Job: take the motor pinion's drive and pass it to a smaller pinion on the wheel's own axis, inside a pocket-sized servo. Take z from the bush face on which the pair runs.

The motor pinion has 10 teeth, module 0.3, 20°, shift +0.45, and covers z = -0.7 to 1.6 at 8.85 mm centres. The step must be 4.9:1 with about 0.06 mm of backlash.

The wheel sits on its pinion's lower end, where that pinion's 13 teeth (module 0.3, shift +0.5) are cut down to 4.1 mm over the tips. It must run true and never slip. At stall it carries 0.087 N·m; it turns at up to 2,800 rpm, greased.

Another wheel passes above at z = 1.7, and the pair can lift by 0.3. A fixed post of 3.5 mm radius stands 11.25 mm from the axis. Make 60,000 a year.

A ratio of 4.9 on a 10-tooth pinion gives 49 teeth. Their shift is -0.45, the opposite of the pinion's, so the centres stay at 0.3 × 59 / 2 = 8.85 mm. The tip circle is 15.03 mm, which passes the post with 0.235 mm.

The width is 1.2 mm, which leaves 0.5 mm under the wheel above, or 0.2 mm when the pair lifts. The tooth force is 12 N, and 12 / (1.2 × 0.3) = 33 MPa before the form factor. Stainless 420 bears that soft, so this wheel skips hardening.

It is turned, broached and hobbed. The broached hole has 13 notches for the pinion's shortened teeth, which carry the torque. It is 4.08 mm across, 0.02 mm tight on their tips, so the press centres the wheel. The flanks have 0.04 mm of slack at root and tip, because the notches' sides are straight and the pinion's involute flanks bulge, which leaves about 0.02 mm midway. With 0.02 mm at the ends, only about 0.003 mm would be left there. Hobbed teeth can err by more than that, so the flanks might touch and fight the centring. A countersink in each face leads the stub in.

The part in FreeCAD (millimetres):

```python
"""First wheel."""

import math

import FreeCAD as App
import Part
from FreeCAD import Vector


class Gear:
    def __init__(self, module, teeth, shift, backlash):
        self.module = module
        self.teeth = teeth
        self.shift = shift
        self.backlash = backlash  # the teeth are thinned by the backlash, which takes up the scatter of the gears' centres


WHEEL_1 = Gear(0.3, 49, -0.45, 0.045)
PINION_1 = Gear(0.3, 13, 0.5, 0.015)
PRESSURE_ANGLE = 20


def tip_d(gear):
    return gear.module * (gear.teeth + 2 + 2 * gear.shift)


def root_d(gear):
    return gear.module * (gear.teeth - 2.5 + 2 * gear.shift)


LEAD_IN = 0.3
WHEEL_1_W = 1.2
STUB_1_D = 4.1
STUB_PRESS = 0.02
SLIP = 0.04  # a side, at root and tip of the stub teeth; their flanks bulge, which leaves about 0.02 midway


def polar(radius, angle):
    return Vector(radius * math.cos(angle), radius * math.sin(angle), 0)


def half_tooth(gear, radius):
    """Half the angle that an involute tooth spans at this radius."""
    pressure = math.radians(PRESSURE_ANGLE)
    pitch_r = gear.module * gear.teeth / 2
    thickness = gear.module * (math.pi / 2 + 2 * gear.shift * math.tan(pressure)) - gear.backlash
    roll = math.acos(min(1, pitch_r * math.cos(pressure) / radius))
    return thickness / (2 * pitch_r) + math.tan(pressure) - pressure - math.tan(roll) + roll


def gear_outline(gear):
    """Involute teeth with rounded roots; one tooth points along +x."""
    tip, root, pitch = tip_d(gear) / 2, root_d(gear) / 2, 2 * math.pi / gear.teeth
    start = root + 0.25 * gear.module
    flank = [(r, half_tooth(gear, r)) for r in (start, (start + tip) / 2, tip)]
    edges = []
    for k in range(gear.teeth):
        rising = [polar(r, k * pitch - half) for r, half in flank]
        falling = [polar(r, k * pitch + half) for r, half in flank]
        edges += [
            Part.Arc(*rising).toShape(),
            Part.Arc(rising[-1], polar(tip, k * pitch), falling[-1]).toShape(),
            Part.Arc(*falling[::-1]).toShape(),
            Part.Arc(falling[0], polar(root, (k + 0.5) * pitch), polar(start, (k + 1) * pitch - flank[0][1])).toShape(),
        ]
    return Part.Face(Part.Wire(edges))


def stub_hole(pinion, stub_d):
    """The broached hole that takes a pinion's stub teeth, tight on their tips."""
    pitch, root, tip = 2 * math.pi / pinion.teeth, root_d(pinion) / 2 + 0.25 * pinion.module, (stub_d - STUB_PRESS) / 2
    at_root, at_tip = (half_tooth(pinion, r) + SLIP / r for r in (root, tip))
    edges = []
    for k in range(pinion.teeth):
        middle = k * pitch
        edges.append(Part.Arc(polar(tip, middle - at_tip), polar(tip, middle), polar(tip, middle + at_tip)).toShape())
        edges += Part.makePolygon([
            polar(tip, middle + at_tip),
            polar(root, middle + at_root),
            polar(root, middle + pitch - at_root),
            polar(tip, middle + pitch - at_tip),
        ]).Edges
    return Part.Face(Part.Wire(edges))


def mouths(d, bottom, top):
    """A countersink of this diameter in each face of a gear or bush."""
    return [
        Part.makeCone(d / 2, d / 2 - 0.5, 0.5, Vector(0, 0, bottom)),
        Part.makeCone(d / 2 - 0.5, d / 2, 0.5, Vector(0, 0, top - 0.5)),
    ]


def stub_mouth(gear):
    """The countersink that leads this pinion's stub teeth into their wheel."""
    return root_d(gear) + gear.module / 2 + 2 * LEAD_IN


gear = WHEEL_1
width = WHEEL_1_W
on_pinion = PINION_1
stub_d = STUB_1_D

part = gear_outline(gear).extrude(Vector(0, 0, width))
part = part.cut(stub_hole(on_pinion, stub_d).extrude(Vector(0, 0, width)))
for mouth in mouths(stub_mouth(on_pinion), 0, width):
    part = part.cut(mouth)

result = part
Part.show(result)
```
